This housing keeps the robot's battery and motors dry, 3.5 m down. Coordinates are right, ahead, up, in mm, from the floor under the rear axle.

Room: 90 either side, from -43.5 to 92 ahead, up to 176, where a flat cover closes it. A pump motor, 42 x 60, hangs from the cover at (0, 45). The battery, 120 x 41 x 68, stands at the rear.

The drive motor (36 across, 82 long, 12 pilot, four M3 on 28) faces right at 69.8, with its axis at (35.2, 89.3). Its 8 mm shaft drives a gear that starts at 83.5. Chassis seats for 3.5 screws: (±55, 13.5) and (±52, 56), 57 up. An 8 mm shaft crosses below at (24.4, 56).

Rearward: a charging socket, 15 bore, at (-34, 161 up) with two 3 mm pins 8 apart; a 4.2 light pipe at (43.7, 165 up); four panel screws at ±85.5, 82.5 and 143 up, seated at -24.5. 40,000 a year.

Water at 3.5 m presses with 34 kPa. On the largest wall, about 142 x 106 mm and 3 mm thick, that makes roughly 18 MPa, well within glass-filled PBT. I take a flame-retardant grade because cells stand inside.

The box is one deep moulding, 148 x 102 mm at its top, drafted by 0.6 degrees. A 10 mm flange has a groove 1.95 mm deep, which squeezes a 2.5 mm cord by a fifth, and holes for twelve screws.

The drive shaft leaves through a boss that holds two 8 x 16 x 4 lip seals and ends 0.8 mm short of the gear. Pins and light pipe get O-ring recesses with sloped lead-ins. The light pipe's ring goes in uncut. On a 3 mm pin a 1.5 mm ring is 6 mm across, but a lead-in that leaves the pin's 6 mm collar a seat opens to only 5.7 mm, so its edge can cut the ring. The pins therefore take 3 x 1 rings, 5 mm across, in 4.6 mm recesses, with lead-ins 0.6 mm deep that open to 5 mm.

Four feet reach down to the chassis. Ribs under the floor carry their load to the walls, and the lengthwise ones pass 1.5 mm above the crossing shaft. Low fences locate the battery. Slides form the socket, the seal boss and the ears for the rear panel.

The model, in build123d:

```python
"""Sealed box."""

import math
from build123d import *

WALL = 2.5
DRAFT = 0.7
UP = (0, 0, 1)
DOWN = (0, 0, -1)
RIGHT = (1, 0, 0)
AHEAD = (0, 1, 0)
BACK = (0, -1, 0)
SIDES = (1, -1)
CUT = Mode.SUBTRACT
PILOT = {2.9: 2.45, 3.5: 2.95, 4.2: 3.55}  # holes for thread-forming screws in glass-filled plastics
REAR_R = 56
MODULE = 1.25
RING_TEETH, PINION_TEETH, SHAFT_GEAR_TEETH, MOTOR_GEAR_TEETH = 56, 17, 30, 26
MOTOR_ANGLE = 72
CROSS = (MODULE * (RING_TEETH - PINION_TEETH) / 2, REAR_R)
GEAR_SPAN = MODULE * (SHAFT_GEAR_TEETH + MOTOR_GEAR_TEETH) / 2
MOTOR = (CROSS[0] + GEAR_SPAN * math.cos(math.radians(MOTOR_ANGLE)), CROSS[1] + GEAR_SPAN * math.sin(math.radians(MOTOR_ANGLE)))
PIN_D = 3
BOX_FEET, FOOT_Z = [(side * x, y) for x, y in ((55, 13.5), (52, 56)) for side in SIDES], 57
BOX_HALF, BOX_REAR, BOX_FRONT, BOX_FOOT, BOX_TOP, BOX_WALL, BOX_R, FLANGE = 74, -30, 72, 67, 176, 3, 11, 10
BOX_Y, BOX_L = (BOX_REAR + BOX_FRONT) / 2, BOX_FRONT - BOX_REAR
BOX_SCREWS = [*((side * x, y) for side in SIDES for x in (17, 60) for y in (BOX_REAR - 6, BOX_FRONT + 6)), *((side * (BOX_HALF + 6), y) for side in SIDES for y in (-6, 60))]
BOX_DRAFT = 0.6
EAR_Y = -24.5
EAR_T = 2.8
MOTOR_SEAT = 73.6
PORT_FLOOR = -30.3
PORT_PITCH = 8
MOTOR_FACE = 69.8
MOTOR_PCD = 28
PILOT_D = 12
SEAL_D = 16
SEAL_W = 4
CELL_PITCH = 19.6
PACK_Y = -5.2
SEAL_START = 4.2
COLLAR_FLATS = 6
COLLAR_SUNK = 1
FOOT_RIBS = (8, 5.5)
GLAND_LAND = 1.4
GLAND_LEAD = 1
CONTACT_LEAD = 0.6
CONTACT_GAP = 0.8  # from pin to recess: squeezes a 3 x 1 O-ring by a fifth
PANEL_FIELD = -46
LAMP = (43.7, 165)
LAMP_SEAT = BOX_REAR - 1.4
STEM_D = 4.2
STRAP_Z = 161
PORT_X = -34
PORT_D = 15
PANEL_SCREWS = [(side * 85.5, z) for side in SIDES for z in (143, 82.5)]


def slope(degrees):
    return math.tan(math.radians(degrees))


def polar(r, degrees, centre=(0, 0)):
    return centre[0] + r * math.cos(math.radians(degrees)), centre[1] + r * math.sin(math.radians(degrees))


def across(x):
    """The side view at x: sketches on it are drawn in (y, z)."""
    return Plane.YZ.offset(x)


def behind(y):
    """The rear view at y: sketches on it are drawn in (x, z), and its normal points to the rear."""
    return Plane.XZ.offset(-y)


def level(z):
    return Plane.XY.offset(z)


def post(at, way, d, length, draft=DRAFT):
    """A round post or core pin, d across at its foot, that narrows along way."""
    plane = Plane(at, z_dir=way)
    return Solid.make_cone(d / 2, d / 2 - length * slope(draft), length, plane) if draft else Solid.make_cylinder(d / 2, length, plane)


def oblong(plane, at, w, h, r=0):
    """A rectangle on plane with corners of radius r."""
    with BuildSketch(plane) as outline:
        with Locations(at):
            RectangleRounded(w, h, r) if r else Rectangle(w, h)
    return outline.sketch.face()


def figure(plane, points):
    """A polygon on plane."""
    return Face(Wire.make_polygon([plane.from_local_coords(p) for p in points]))


def skin(faces, ruled=True):
    return Solid.make_loft([face.outer_wire() for face in faces], ruled)


def pad(plane, at, w, h, length, r=0, draft=DRAFT):
    """A rib or pocket, w x h on plane, that narrows along the plane's normal (against it, if length is negative)."""
    less = abs(length) * slope(draft)
    return skin([oblong(plane, at, w, h, r), oblong(plane.offset(length), at, w - 2 * less, h - 2 * less, r and max(r - less, 0.1))])


def prism(plane, points, length):
    return Solid.extrude(figure(plane, points), plane.z_dir * length)


def turned(points, at=(0, 0, 0), way=UP):
    """The solid of a half section, given as (radius, height)."""
    return Plane(at, z_dir=way).location * Solid.revolve(figure(Plane.XZ, points), 360, Axis.Z)


def box_wall(z):
    """How far the box's walls stand in at height z."""
    return (BOX_TOP - z) * slope(BOX_DRAFT)


def box_plan(z, more):
    return oblong(level(z), (0, BOX_Y), 2 * (BOX_HALF + more), BOX_L + 2 * more, BOX_R + more)


def motor_screws(centre):
    return [polar(MOTOR_PCD / 2, 45 + 90 * k, centre) for k in range(4)]


def seal_seat(at, way):
    """The bore for a motor's pilot and, beyond it, for two lip seals; at lies on the motor's face."""
    start = SEAL_START
    return turned([(0, -1), (PILOT_D / 2 + 0.1, -1), (PILOT_D / 2 + 0.1, start), (SEAL_D / 2, start), (SEAL_D / 2, start + 2 * SEAL_W), (SEAL_D / 2 + 0.4, start + 2 * SEAL_W + 0.7), (0, start + 2 * SEAL_W + 0.7)], at, way)


def gland(at, way, d, lead_in=GLAND_LEAD, gap=1.16):
    """The hole for a stem d across, with a 20 degree lead-in to the recess that squeezes its O-ring by a fifth; the usual gap suits a 1.5 mm ring."""
    bore, hole, floor = d / 2 + gap, d / 2 + 0.1, lead_in + GLAND_LAND
    return turned([(0, 0), (bore + lead_in * slope(20), 0), (bore, lead_in), (bore, floor), (hole, floor), (hole, 5), (0, 5)], at, way)


def hexagon(plane, flats, length):
    """A hexagonal prism with two corners on the plane's x."""
    return prism(plane, [polar(flats / math.sqrt(3), 60 * k) for k in range(6)], length)


def contact_seat(at, out, corner):
    """The gland of a contact pin, and the pocket that keeps its collar from turning."""
    return [gland(at, -Vector(out), PIN_D, CONTACT_LEAD, CONTACT_GAP), hexagon(Plane(at, x_dir=corner, z_dir=out), COLLAR_FLATS + 0.15, COLLAR_SUNK + 0.1)]


floor = BOX_FOOT + BOX_WALL
with BuildPart() as box:
    add(skin([box_plan(BOX_FOOT, -box_wall(BOX_FOOT)), box_plan(BOX_TOP, 0)]))
    fillet(box.edges().group_by(Axis.Z)[0], 3.5)
    add(skin([box_plan(BOX_TOP - 4, -1), box_plan(BOX_TOP - 3.7, FLANGE - 0.1), box_plan(BOX_TOP, FLANGE)]))
    add([post((x, y, BOX_TOP - 3), DOWN, 6.8, 9) for x, y in BOX_SCREWS])
    add([post((x, y, BOX_FOOT + 1), DOWN, 9, BOX_FOOT + 1 - FOOT_Z) for x, y in BOX_FEET])
    # ribs under the floor carry the feet's load out to the walls; the lengthwise ones clear the cross shaft
    (rear_x, rear_y), (front_x, front_y) = BOX_FEET[::2]
    add([pad(level(floor - 1), (0, y), 2 * BOX_HALF - 5, 2.6, BOX_FOOT - FOOT_RIBS[0] - floor + 1) for y in (rear_y, front_y)])
    add([pad(level(floor - 1), (side * (rear_x + front_x) / 2, (rear_y + BOX_FRONT - 2.5) / 2), 2.6, BOX_FRONT - 2.5 - rear_y, BOX_FOOT - FOOT_RIBS[1] - floor + 1) for side in SIDES])
    add([pad(level(BOX_TOP - 3), (x, y), 3, 11, -95) for x, y in ((0, BOX_REAR + 1), (0, BOX_FRONT - 1), (38, BOX_FRONT - 1), (-38, BOX_FRONT - 1))])
    # seats of the drive shaft's seals and the light pipe, charging socket, and ears for the rear panel
    add(post((LAMP[0], BOX_REAR + 1, LAMP[1]), BACK, STEM_D + 6.4, BOX_REAR + 1 - LAMP_SEAT))
    add([post((MOTOR_FACE + 2, *MOTOR), RIGHT, 20.4, SEAL_START + 2 * SEAL_W - 1.3), *(post((MOTOR_FACE + 2, *at), RIGHT, 8.4, MOTOR_SEAT - MOTOR_FACE - 2) for at in motor_screws(MOTOR))])
    add(post((PORT_X, BOX_REAR + 1, STRAP_Z), BACK, PORT_D + 4.2, BOX_REAR + 1 - PANEL_FIELD - WALL - 0.3))
    add([pad(across(math.copysign(70, x)), (EAR_Y + EAR_T / 2, z), EAR_T + 0.3, 10, math.copysign(19.5, x), draft=0.55) for x, z in PANEL_SCREWS])
    add(skin([box_plan(floor, -BOX_WALL - box_wall(floor)), box_plan(BOX_TOP, -BOX_WALL)]), mode=CUT)
    add(skin([box_plan(BOX_TOP - 1.95, 1.6), box_plan(BOX_TOP, 1.65)]) - skin([box_plan(BOX_TOP - 1.95, -1.7), box_plan(BOX_TOP, -1.75)]), mode=CUT)
    # pads for the gearbox's face, and a fence round the battery
    add([pad(level(floor - 1), (MOTOR_FACE + 1, y), 2, 7, z + 4.5 - floor, draft=0) for y, z in motor_screws(MOTOR)[:2]])
    add([pad(level(floor - 1), (0, PACK_Y + CELL_PITCH + 2), 110, 1.8, 9), *(pad(level(floor - 1), (side * (3 * CELL_PITCH + 2), PACK_Y), 1.8, 30, 13) for side in SIDES)])
    add([*(post((x, y, BOX_TOP), DOWN, PILOT[2.9], 13, 0) for x, y in BOX_SCREWS), *(post((x, y, FOOT_Z), UP, PILOT[3.5], 10.2, 0) for x, y in BOX_FEET)], mode=CUT)
    add([seal_seat((MOTOR_FACE, *MOTOR), RIGHT), *(post((MOTOR_FACE - 1, *at), RIGHT, 3.2, 6, 0) for at in motor_screws(MOTOR))], mode=CUT)
    add(post((PORT_X, PORT_FLOOR - COLLAR_SUNK, STRAP_Z), BACK, PORT_D - 0.2, 14, -0.55), mode=CUT)
    add(pad(behind(PORT_FLOOR + 0.5), (PORT_X, STRAP_Z - 7), 2, 3, 6))  # keys the charger's plug
    add([cut for side in SIDES for cut in contact_seat((PORT_X + side * PORT_PITCH / 2, PORT_FLOOR, STRAP_Z), BACK, DOWN)], mode=CUT)
    add(gland((LAMP[0], LAMP_SEAT, LAMP[1]), AHEAD, STEM_D), mode=CUT)
    # a rib keeps the two charging terminals apart
    add(skin([oblong(level(z), (PORT_X, BOX_REAR + BOX_WALL + box_wall(z)), w, 1.8) for z, w in ((floor - 1, 3), (STRAP_Z - 4, 1.4))]))
    add([pad(behind(EAR_Y - 1), (x + math.copysign(3.4, x), z), 10, 3.2, -5, 1.5, 0) for x, z in PANEL_SCREWS], mode=CUT)

result = box.part
```
